On top of an underwater vehicle's foam float, a transponder looks out through a round opening of 120 mm. Two crossed hoops of 6 mm rod protect its head. Please design the base that carries the hoops and spreads their load on the foam.

Take the opening's centre as datum, with 0° across the vehicle. The hoops' four feet stand on a radius of 73 mm at 45°, 135°, 225° and 315°. The float offers four M5 threads on the same radius at 74°, 106°, 254° and 286°. Its surface is curved across the vehicle at a radius of 3000 mm and is straight fore and aft.

A line dragging over the hoops can bring 2.7 N m of bending to a foot. The transponder must pass freely through the opening. Sea water, permanently. Ten a year.

A flat ring does this: 170 mm outside and 122 mm inside, so its edge stays just behind the rim of the 120 mm opening. It is laser cut from 316, which welds to the rod hoops, and is passivated after welding.

The feet stand in 6.2 mm holes, which hold the hoops in place for welding. The weakest section is beside a foot: 24 − 6.2 = 17.8 mm wide. At 3 mm thickness it has 17.8 × 3² / 6 = 27 mm³, and 2.7 N m gives about 100 MPa. At 2 mm it would be about 225 MPa, past yield.

Four 5.5 mm holes take the M5 screws. They lie about 20 mm from the float's straight line, where the surface falls away by less than 0.1 mm, so tightening them does not bend the ring. At its far sides the ring stands about 1 mm off the foam, which does no harm.

The model, in build123d:

```python
"""Guard ring."""

import math
from functools import cache
from build123d import *

BEACON_OPENING = 120
RING_D = 170
RING_T = 3
HOOP_R = 73
HOOP_D = 6
CLEARANCE = {1.6: 1.8, 2: 2.4, 2.5: 2.9, 3: 3.4, 4: 4.5, 5: 5.5, 6: 6.6, 8: 9, 10: 11}


def polar(r, degrees, z=0):
    return Vector(r * math.cos(math.radians(degrees)), r * math.sin(math.radians(degrees)), z)


RING_SCREWS = [polar(HOOP_R, a + b) for a in (90, 270) for b in (-16, 16)]


def guard_ring_flat():
    with BuildSketch() as flat:
        Circle(RING_D / 2)
        Circle(BEACON_OPENING / 2 + 1, mode=Mode.SUBTRACT)
        with PolarLocations(HOOP_R, 4, 45):
            Circle(HOOP_D / 2 + 0.1, mode=Mode.SUBTRACT)
        with Locations(*RING_SCREWS):
            Circle(CLEARANCE[5] / 2, mode=Mode.SUBTRACT)
    return flat.sketch


@cache
def make_guard_ring():
    with BuildPart() as ring:
        extrude(guard_ring_flat(), RING_T)
    return ring.part


result = make_guard_ring()
```
